We need the fast shaft of a robot's joint drive, 200 a year. It takes a motor's torque, 2.2 N m at peak, to a strain wave gear at up to 3,200 rpm.

All positions are distances behind the gear's output face:
- front bearing 6803 (17 mm bore): 20 to 25 mm
- wave generator, 19 H7 bore: 26 to 34 mm
- lip seal for a 22 mm shaft, grease on its front side: 35.5 to 39.5 mm
- motor rotor, 19.04 mm bore: 41.5 to 57.5 mm
- rear bearing 6803: 62 to 67 mm, pushed forward with 65 N
- brake disc, 16.07 mm bore: 70 to 79 mm
- encoder ring, 16.07 mm bore: 82 to 84 mm

A still or slowly turning 12 mm tube with cables runs through the middle and must not be touched.

Seven things sit on this shaft, so the order in which they go on sets its shape. The seal's 22 mm collar is the widest place and lies in the middle. From there the diameters step down both ways: 19.03 and 17.01 mm to the front, 19, 17.01 and 16.03 mm to the rear. Each piece goes on from its own end: the bearings and the wave generator are pressed on, while the motor rotor, brake disc and encoder ring slide on with 0.04 mm of play and are glued. The collar stops the wave generator on one side and the motor rotor on the other, and each bearing has its own shoulder.

A 13 mm bore leaves 0.5 mm all round the cable tube. The thinnest wall, at the brake, is then 1.5 mm. Even the motor's full 2.2 N m there would give only about 5 MPa.

It is turned from 42CrMo4 from both ends. The bearing, wave generator and brake seats and the seal's collar are then ground together, so that they run true to each other and the lip has a smooth track. Before grinding, the collar must be induction-hardened to at least 45 HRC: the lip runs on it at up to 3.7 m/s, and would wear a groove in softer steel and let grease through to the brake.

The part in FreeCAD (millimetres):

```python
"""Rotor shaft. The seal runs on its ground collar."""

import FreeCAD as App
import Part
from FreeCAD import Vector

SEAT_17 = 17.01
WAVE_SEAT = 19.03
TAIL_SEAT = 16.03
STATOR_Z = -42
TAIL_Z = -62
BRAKE_Z = -69
NOSE_Z = -34.5
NOSE_BEARING_Z = -25
SEAL = (22, 28, 4)


def turned(*points):
    """Revolves a half section of (diameter, z) or (diameter, z, chamfer) about z."""
    corners = [Vector(p[0] / 2, 0, p[1]) for p in points]
    outline = []
    for i, p in enumerate(points):
        corner = corners[i]
        if len(p) > 2:
            for neighbour in (corners[i - 1], corners[(i + 1) % len(corners)]):
                direction = (neighbour - corner).normalize()
                outline.append(corner + direction * p[2])
        else:
            outline.append(corner)
    face = Part.Face(Part.makePolygon(outline + [outline[0]]))
    return face.revolve(Vector(0, 0, 0), Vector(0, 0, 1), 360)


nose, collar, rotor = NOSE_BEARING_Z, NOSE_Z + 0.5, STATOR_Z + 0.5
result = turned((13, nose + 5), (SEAT_17, nose + 5, 0.4), (SEAT_17, nose), (WAVE_SEAT, nose, 0.3), (WAVE_SEAT, collar), (SEAL[0], collar, 0.5), (SEAL[0], rotor),
                (19, rotor), (19, TAIL_Z, 0.3), (SEAT_17, TAIL_Z), (SEAT_17, BRAKE_Z - 1, 0.3), (TAIL_SEAT, BRAKE_Z - 1), (TAIL_SEAT, -84.5, 0.4), (13, -84.5))

Part.show(result)
```
